The battery of a survey boat has a welded sheet-aluminium case: a U-shaped trough, open at both ends, under a flat rim. This part closes the end where the lead comes out, and it must be watertight to IP65.

Take the middle of the trough's outer bottom edge as datum. The trough is 278 mm wide outside and 2 mm thick, with 4 mm outer radii at its bottom corners. The rim's underside is 58 mm up. Inside, the cells reach 38 mm up, and the lead's wires must enter above them. The cells' ends stand 10.9 mm off this wall, against two foam pads on it, each 70 mm wide and 34 mm high. The lead has an M16 feed-through, 33 mm to the left seen from outside, sealed by a nut inside that is 22 mm across flats (25.4 mm over corners) and 5 mm thick. The feed-through's thread ends 6 mm inside the wall.

Tipped on end, the pack rests 6.3 kg of cells on this wall. Salt spray outside. The need is 40 a year.

It has to be welded tight all round, so it is the same weldable 5052 as sheet-metal cases usually are, and 2 mm like the trough, so that both edges melt alike. It is cut flat by laser.

The plate covers the trough's end instead of fitting inside it. Its outline is therefore the trough's own outside: 278 x 58 mm with 4 mm radii at the bottom corners. The seam stays outside, where the torch reaches it.

The feed-through's hole is 16.5 mm, centred 45 mm up. That is 7 mm above the cells' tops, and 13 mm below the rim, where the nut's 12.7 mm corner radius just turns. The nut's corners reach 5.7 mm below the cells' tops, but nut and thread take only 6 of the 10.9 mm in front of the cells' ends.

Strength is no issue. The cells' 62 N come through the two pads, 31 N each. Taken at worst as a line load at mid-height, on a simple strip across the 58 mm height and only as wide as the pad, that is 31 x 58 / 4 = 450 N mm, which gives 9.6 MPa.

CAD program (CadQuery, mm):

```python
"""Battery lead side. x = 0 is its middle, and its bottom edge lies at y = 230. z = 0 is its outer face, so +x is left as seen from outside."""

import cadquery as cq

DECK_Z = 297
GASKET_GAP = 2
SOCKET_HOLE = 16.5
TOP_T = 3
CASE, CASE_T, CASE_Z, CASE_RIM = (278, 296), 2, 230, 4
RIM_Z = DECK_Z - TOP_T - GASKET_GAP - CASE_RIM
ELBOW = (33, 275)

elbow = True

side = (
    cq.Workplane("XY", origin=(0, CASE_Z, 0))
    .box(CASE[0], RIM_Z - CASE_Z, CASE_T, centered=(True, False, False))
    .edges("|Z and <Y")
    .fillet(2 * CASE_T)
)
if elbow:
    side = side.cut(cq.Workplane("XY").moveTo(*ELBOW).circle(SOCKET_HOLE / 2).extrude(CASE_T))

result = side
```
